Design the shelf that carries a drone's autopilot and small electronics, about 150 g in all, in a bay 100 mm wide. Distances run aft from the shelf's front edge. Two cross beams at 53 and 192 mm hold it by M3 x 8 screws into 5 mm inserts, 36 mm each side of the middle. The autopilot, 44 x 94 mm, is centred at 53 mm and takes M2.5 x 10 screws from below into threads 7.5 mm deep, on 34.4 x 85 mm. Four M3 spacers for an upper shelf stand 39 mm each side at 141 and 177 mm. A lead from below comes up on the centreline at 132 mm. The shelf goes in tilted, through a hatch above. Gusts reach 3 g; 200 shelves a year.

At 3 g the load is only about 4.5 N, so screw lengths and room decide the shape more than strength does. Laser-cut plywood is light, stiff and insulating under the electronics, and every hole comes from the same cut.

A thickness of 3 mm suits both screws. The M2.5 x 10 enters the autopilot by 7 mm of its 7.5, and the M3 x 8 fills its 5 mm insert.

The deck is 92 x 199 mm, which leaves 4 mm on each side for tilting it into the bay. It runs 7 mm past the rear beam's screws. Beam and spacer holes are 3.6 mm, to take up small errors between the glued beams.

A 50 x 34 mm window centred at 125 mm lets the lead through. A second one, 22 x 60 mm, removes wood under the autopilot between its screws. The deck weighs about 30 g.

The part in CadQuery (millimetres):

```python
"""Avionics deck. y runs aft from the drone's own datum, so the shelf's front edge lies at y = 179; its underside is z = 0."""

import cadquery as cq

SIDES = {1: "Left", -1: "Right"}
M3_CLEAR = 3.4
M2_5_CLEAR = 2.9
BEAM_SCREW_X = 36
DECK_W = 92
DECK_Y = (179, 378)
DECK_T = 3
DECK_BEAMS = (232, 371)
SPACERS = [(x, y) for x in (-39, 39) for y in (320, 356)]
AUTOPILOT_Y = 232
AUTOPILOT_HOLES = (34.4, 85)


def rounded_plate(width, length, radius, y):
    return (
        cq.Workplane("XY")
        .center(0, y)
        .rect(width, length)
        .extrude(DECK_T)
        .edges("|Z")
        .fillet(radius)
    )


result = (
    rounded_plate(DECK_W, DECK_Y[1] - DECK_Y[0], 5, sum(DECK_Y) / 2)
    .faces(">Z")
    .workplane(origin=(0, 0, 0))
    .pushPoints(SPACERS + [(side * BEAM_SCREW_X, y) for side in SIDES for y in DECK_BEAMS])
    .hole(M3_CLEAR + 0.2)
    .faces(">Z")
    .workplane(origin=(0, AUTOPILOT_Y, 0))
    .rarray(*AUTOPILOT_HOLES, 2, 2)
    .hole(M2_5_CLEAR)
    .cut(rounded_plate(22, 60, 6, AUTOPILOT_Y))
    .cut(rounded_plate(50, 34, 6, AUTOPILOT_Y + 72))
)
```
